A 30 ml glue syringe stands upright in a dispenser. A seat below centres its tip, and this part steadies it near the top and keeps it from being lifted out. Barrels come from several makers and measure 25 to 26 mm outside, mostly 25.5. They are thin polypropylene, and operators change them many times a shift with a screwdriver at hand.

Datum: the seat's vertical axis. The part is fixed to a flat plate whose face is 16 behind that axis. Two countersunk M3 screws come through the plate at 11.5 to each side, at one height. The plate is 35 wide here. A 25.5 barrel must stand upright, in line with the seat. The operator has access from the front only. The side forces are those of a hand. Please plan for 300 a year.

Barrels differ by 1 mm, so a close bore can't hold them all. I let the bore be loose and always push the barrel to the same side. One M5 thread through the front wall takes a screw that presses it back.

That screw must be nylon, and is turned only until the barrel no longer moves. A steel one at 1 N m would press with about 1000 N on a tip 4 wide. That is 80 MPa, and polypropylene yields at about 30, so it would dent the barrel. Driven many times a shift, steel would also wear out the aluminium thread; a nylon screw wears instead, and is replaced.

The bore is 26.3, which passes a 26 barrel. A 25.5 barrel pushed back would stand 0.4 behind the bore's axis, so I move the bore 0.4 forward, to 16.4 from the plate. The barrel then stands exactly over the seat. Barrels of 25 and 26 end up only 0.25 off.

The ring is milled from 6061-T6 and anodised. It is 10 high, round in front at 34 across, and flat behind against the plate. The wall is 3.85 thick in front and at the sides, which gives the M5 screw nearly five turns. Two M3 threads, 6 deep, enter the back beside the bore, where the corners leave metal for them. A 0.5 lead-in at the top guides the barrel in.

CAD program (CadQuery, mm):

```python
"""Barrel ring. The origin is on the bore's axis, 0.4 in front of the seat's axis, at the ring's underside; -Y is the front. The holder is the plate behind the ring."""

import cadquery as cq

PITCH = {3: 0.5, 4: 0.7, 5: 0.8, 6: 1, 8: 1.25}
TAP_DRILL = {3: 2.5, 4: 3.3, 5: 4.2, 6: 5, 8: 6.8}
LEAD_IN = 0.5
TABLE_Y = 35
SLIDE_PLATE_Y = 62
BAR = (111, 23, 6)
HOLDER_T = 5
RING_D, RING_H, RING_BORE, RING_SCREW_X = 34, 10, 26.3, 11.5  # for barrels of 25 to 26
BARREL_D = 25.5
NEEDLE_Y = TABLE_Y
RING_Y = NEEDLE_Y - (RING_BORE - BARREL_D) / 2  # its screw presses the barrel back onto the seat's axis
HOLDER_Y = SLIDE_PLATE_Y - BAR[2] - HOLDER_T
SIDES = (-1, 1)


def tapped(body, face, origin, points, size, depth):
    """A blind thread, with its core hole three pitches deeper."""
    for d, deep in ((size, depth), (TAP_DRILL[size], depth + 3 * PITCH[size])):
        body = body.faces(face).workplane(origin=origin).pushPoints(points).hole(d, deep)
    return body


def ring_blank(d, h, screw_x, y):
    """Round in front, flat against the holder."""
    back = HOLDER_Y - y
    blank = (
        cq.Workplane("XY")
        .moveTo(-d / 2, 0)
        .threePointArc((0, -d / 2), (d / 2, 0))
        .lineTo(d / 2, back)
        .lineTo(-d / 2, back)
        .close()
        .extrude(h)
    )
    return tapped(blank, ">Y", (0, back, h / 2), [(side * screw_x, 0) for side in SIDES], 3, 6)


def make_barrel_ring():
    return (
        ring_blank(RING_D, RING_H, RING_SCREW_X, RING_Y)
        .faces(">Z")
        .workplane(origin=(0, 0, RING_H))
        .cskHole(RING_BORE, RING_BORE + 2 * LEAD_IN, 90)
        .copyWorkplane(cq.Workplane("XZ", origin=(0, -RING_D / 2, RING_H / 2)))
        .pushPoints([(0, 0)])
        .hole(5, RING_D / 4)
    )


result = make_barrel_ring()
```
